Needed: the shaft of a direct-drive underwater thruster, 160 a year. Stations are measured forward from the aft face of the propeller's hub.

- Hub: 0 to 36, driven by a 4 mm cross pin at 30. Behind it sits a heavy M8 washer with a locknut.
- Two lip seals for a 12 mm shaft: 40 to 50. They are pushed on over the aft end, and their lips must not be scratched.
- Aft bearing, 12 mm bore: 76 to 84. It locates the shaft both ways, with a retaining clip 1.1 mm thick on its aft side.
- Motor rotor, 15 mm bore, 42 mm long: 98 to 140, pressed on from aft.
- Front bearing, 12 mm bore: 148 to 156.
- Torque 3 N m, peak 4.2 N m, at 1,200 rpm; thrust 147 N ahead and astern.
- The aft end runs in salt water.

Rotor, aft bearing, seals and propeller all go on from aft, so the diameters must rise from the propeller to the rotor. I turn the shaft from stainless 316 and grind the seats and the seal track.

The hub's seat is 10.5 mm, not 12. The seals then pass over it and over the pin hole's edges without touching. A short cone leads them up to their 11.95 mm track. The bearings press on 12.01 mm seats.

A 14.4 mm shoulder ahead of the aft bearing takes astern thrust, and the clip behind it takes thrust ahead. The rotor presses on a 15.03 mm seat against an 18 mm collar.

The clip's groove, 9 mm at its root, is the thinnest place that carries torque: 16 x 4,200/(π x 9³) = 29 MPa. The M8 end starts at a step, so the locknut clamps the washer on the shaft and not on the hub.

The part in build123d (millimetres):

```python
"""Propeller shaft. z runs forward, and the aft face of the propeller's hub lies at z = 18: a station in the brief is z - 18."""

from math import hypot
from build123d import *

HUB_AT = (18, 54)
DRIVE_PIN = (48, 4, 28)
HUB_SEAT = 10.5
BODY_AT = 82
SPIGOT_L = 20
SHAFT_D, SHAFT_AT, SHAFT_THREAD = 12, 2, 8
SHAFT_STEP = HUB_AT[0]  # the nut clamps its washer on this step; the hub thrusts ahead on the drive pin, astern on the washer
BALL_SEAT, SEAL_TRACK = SHAFT_D + 0.01, SHAFT_D - 0.05  # k6 and h11: the bearing slips over the track
BALL_W = 8
RETAINER_AT = BODY_AT + SPIGOT_L
STACK = (116, 158)
ROTOR_BORE = 15
ROOM_END = 166


def outline(points, radii=None):
    """A polygon with some of its corners rounded: radii is one radius, or {corner's number: radius}."""
    if sum(a[0] * b[1] - b[0] * a[1] for a, b in zip(points, [*points[1:], points[0]])) < 0:
        face = Face(Wire.make_polygon([(*p, 0) for p in points[::-1]]))
    else:
        face = Face(Wire.make_polygon([(*p, 0) for p in points]))
    radii = radii if isinstance(radii, dict) else dict.fromkeys(range(len(points)), radii) if radii else {}
    for k, r in radii.items():
        face = face.fillet_2d(r, [min(face.vertices(), key=lambda v: hypot(v.X - points[k][0], v.Y - points[k][1]))])
    return face


def pad(plane, face, t, holes=(), mode=Mode.ADD):
    """Extrudes the face from the plane, with round holes (x, y, diameter)."""
    for x, y, d in holes:
        face -= Face(Wire.make_circle(d / 2)).moved(Pos(x, y))
    extrude(plane * face, t, dir=plane.z_dir, mode=mode)


def turned(profile, radii=None, mode=Mode.ADD):
    """Revolves a profile (radius, height) about z."""
    revolve(Plane.XZ * outline(profile, radii), Axis.Z, mode=mode)


def drill(at, along, d, depth, sink=0):
    """A hole from at; depth is that of the full diameter, and the drill's point follows."""
    mouth = [(sink / 2 + 1, -1), (d / 2, (sink - d) / 2)] if sink else [(d / 2, -1)]
    shape = Plane.XZ * outline([(0, -1), *mouth, (d / 2, depth), (0, depth + 0.3 * d)])
    add(Plane(at, z_dir=along) * Solid.revolve(shape, 360, Axis.Z), mode=Mode.SUBTRACT)


def disc(d):
    return Face(Wire.make_circle(d / 2))


AFT = (0, -1, 0)
THRUST_AT = RETAINER_AT - BALL_W
ROTOR_SEAT, CLIP_ROOT, CLIP_W, SHAFT_END = ROTOR_BORE + 0.03, 9, 1.1, ROOM_END + BALL_W
SHAFT_AFT = [(SHAFT_THREAD / 2 - 1, SHAFT_AT), (SHAFT_THREAD / 2, SHAFT_AT + 1), (SHAFT_THREAD / 2, SHAFT_STEP), (HUB_SEAT / 2 - 0.2, SHAFT_STEP), (HUB_SEAT / 2, SHAFT_STEP + 0.5),
             (HUB_SEAT / 2, HUB_AT[1]), (SEAL_TRACK / 2, HUB_AT[1] + 3), (SEAL_TRACK / 2, THRUST_AT - CLIP_W / 2), (BALL_SEAT / 2, THRUST_AT - CLIP_W / 2), (BALL_SEAT / 2, RETAINER_AT),
             (ROTOR_BORE / 2 - 0.3, RETAINER_AT), (ROTOR_BORE / 2 - 0.3, STACK[0] - 2), (ROTOR_SEAT / 2, STACK[0] - 1), (ROTOR_SEAT / 2, STACK[1]), (9, STACK[1])]
SHAFT_FORE = [(SHAFT_D / 2 - 0.5, SHAFT_END), (BALL_SEAT / 2, SHAFT_END - 0.5), (BALL_SEAT / 2, ROOM_END), (8, ROOM_END), (8, ROOM_END - 3), (9, ROOM_END - 4)]
SHAFT_HOLE = ((0, HUB_SEAT / 2, DRIVE_PIN[0]), AFT, DRIVE_PIN[1], HUB_SEAT + 1)

with BuildPart() as shaft:
    turned([(0, SHAFT_AT), *SHAFT_AFT, *SHAFT_FORE[::-1], (0, SHAFT_END)])
    pad(Plane.XY.offset(THRUST_AT - CLIP_W - 0.05), disc(SHAFT_D + 2), CLIP_W + 0.05, [(0, 0, CLIP_ROOT)], Mode.SUBTRACT)
    drill(*SHAFT_HOLE)

result = shaft.part
```
